- Covers a parts washer's tank. A hand lifts it to 75 degrees; in a fire it falls shut and must smother the flame.
- Datum: hinge axis, at mid-length. A 1,000 mm hinge leaf is fixed under the rear edge, with its axis 2.7 mm below the lid's underside.
- The tank's front rim carries the lid, 2.7 mm above the axis. The front wall's outer face is 518.7 mm ahead, and the tank's ends are at ±550 mm. The back rim is level with the axis.
- A stiffener, 1,030 x 84 mm, is fixed underneath, centred 272.7 mm ahead.
- A switch box at one end reaches 562.8 mm from mid-length, its top 25 mm below the axis. It needs shelter from drips.
- Lifting force at the front edge: 50 N at most, with 1.5 kg of attached parts.
- Room: 1,250 mm long.
- 4,000 yearly.

The lifting force limits the gauge. In 1.2 mm S235 the lid weighs 6.4 kg (0.677 m² x 1.2 mm x 7.85 kg/dm³). With 1.5 kg attached, the hand lifts half, about 39 N. It is laser cut and folded, which suits a large panel at 4,000 a year, and powder coated after welding.

The top is 1,130 x 532.6 mm. A 27 mm skirt on the front and both ends overlaps the front rim by about 26 mm, to close the tank in a fire. At the ends it stands 15 mm beyond the tank, just past the switch box, and it clears the box's top by 2 mm. The rear edge stays flat, because only 2.8 mm separate it from the back rim.

The skirts end in 8 mm inward returns. These stiffen the edge and still clear the tank's ends by 7 mm. Along 960 mm of the front, the return gives the hand a folded edge to lift by.

The model, in FreeCAD:

```python
"""Lid. It lies on its top, with the hinge edge at x = 0. The hinge axis, the brief's datum, is at x = -4.7, z = 3.9."""

import FreeCAD as App
import Part
from FreeCAD import Vector

LENGTH, DEPTH, HEIGHT = 1130, 540, 879
TANK_T = 1.2
TANK_W = 516
KNUCKLE_R = 2.7
HINGE = Vector(-TANK_W / 2 - KNUCKLE_R, 0, HEIGHT - TANK_T - KNUCKLE_R)
LID_BACK, LID_FRONT, SKIRT, RETURN = 2 - TANK_W / 2, HINGE.x - KNUCKLE_R + DEPTH, 27, 8
GRIP_L = 960  # the front skirt's return, where the hand lifts


def fold(plane, points, t, length, r=None):
    """A length of bent sheet of gauge t and inside radius r. The metal lies left of the line through the points."""
    r = r or t
    face = [Vector(x, y, -length / 2) for x, y in points]
    n = []
    for a, b in zip(face, face[1:]):
        d = (b - a).normalize()
        n.append(Vector(-d.y, d.x, 0))
    first, last = [Part.LineSegment(p, p + m * t).toShape() for p, m in ((face[0], n[0]), (face[-1], n[-1]))]
    sides = []
    for depth in (0, t):
        side = []
        start = face[0] + n[0] * depth
        for p, a, b in zip(face[1:], n, n[1:]):
            k = r + t if a.cross(b).z > 0 else -r  # from the line to the bend's centre
            centre = p + (a + b) * (k / (1 + a.dot(b)))
            arc = [centre - m * (k - depth) for m in (a, (a + b).normalize(), b)]
            side += [Part.LineSegment(start, arc[0]).toShape(), Part.Arc(*arc).toShape()]
            start = arc[2]
        side.append(Part.LineSegment(start, face[-1] + n[-1] * depth).toShape())
        sides.append(side)
    front, back = sides
    section = Part.Face(Part.Wire(front + [last] + back[::-1] + [first]))
    part = section.extrude(Vector(0, 0, length))
    part.Placement = plane
    return part


a, w, bend = LENGTH / 2, LID_FRONT - LID_BACK, 2 * TANK_T
ends = [(RETURN - a, SKIRT), (-a, SKIRT), (-a, 0), (a, 0), (a, SKIRT), (a - RETURN, SKIRT)]
across = App.Placement(Vector((w - bend) / 2, 0, 0), App.Rotation(Vector(1, 1, 1), 120))  # x along Y, y along Z
along = App.Placement(Vector(0, 0, 0), App.Rotation(Vector(1, 0, 0), 90))  # x along X, y along Z

part = fold(across, ends, TANK_T, w - bend)
part = part.fuse(fold(along, [(0, 0), (w, 0), (w, SKIRT - bend)], TANK_T, LENGTH - 2 * bend)).removeSplitter()
part = part.fuse(fold(along, [(0, 0), (w, 0), (w, SKIRT), (w - RETURN, SKIRT)], TANK_T, GRIP_L)).removeSplitter()
for y in (-a, a - TANK_T):  # the end skirts close the corners
    part = part.fuse(Part.makeBox(bend, TANK_T, SKIRT - 2 * bend, Vector(w - bend, y, bend)))

result = part.removeSplitter()
Part.show(result)
```
